- A backing plate for three fittings on top of a robot arm's hollow link: a push button, a signal socket and an air fitting.
- It lies in a round-ended recess, 74 x 22 mm and 0.8 mm deep. Datum: the middle of the recess, x along it.
- The fittings screw into the link's wall through the plate: M12 at x = 25.5, M8 at x = 0, M10 at x = -26. Their heads are 10.5 to 15 mm wide.
- Under the recess the wall is only 2.3 mm thick. Below it run leads and an air tube, and the fittings' threads, 12 to 14 mm long, reach down among them.
- Hand loads from pressing the button and plugging in.
- Dry rooms; seen and touched by operators. 1,500 a year.

The three fittings already clamp whatever lies under their heads, so the plate has no screws of its own. That leaves a flat outline with three holes, which a laser cuts from 5052 sheet without tooling. Tumbling then takes off the edges that a hand meets, and anodising finishes it.

I choose sheet 3.04 mm thick. Every millimetre under the heads keeps a millimetre of thread out of the cable room, and the plate spreads the heads' pressure over the thin wall. It stands 2.2 mm above the link.

The outline is 73.6 x 21.6 mm, 0.2 mm clear of the recess all round. The holes are 12.2, 8.2 and 10.2 mm, 0.2 mm over their threads, so the threads in the link set the fittings' places and the plate follows.

CAD program (CadQuery, mm):

```python
"""Fitting plate. The origin is the middle of its top face, 3.04 mm above the recess's floor, with z up. FITTINGS counts along the link from the pivot at its rear end; the middle fitting lies on the origin."""

import cadquery as cq

TOP_T = 3.04
FITTINGS = (-87.5, -113, -139)
FITTING_THREADS = (12, 8, 10)
FITTING_PANEL = (74, 22)


plate = cq.Workplane("XY").slot2D(FITTING_PANEL[0] - 0.4, FITTING_PANEL[1] - 0.4).extrude(-TOP_T)
for x, thread in zip(FITTINGS, FITTING_THREADS):
    plate = plate.faces(">Z").workplane(origin=(x - FITTINGS[1], 0, 0)).hole(thread + 0.2)

result = plate
```
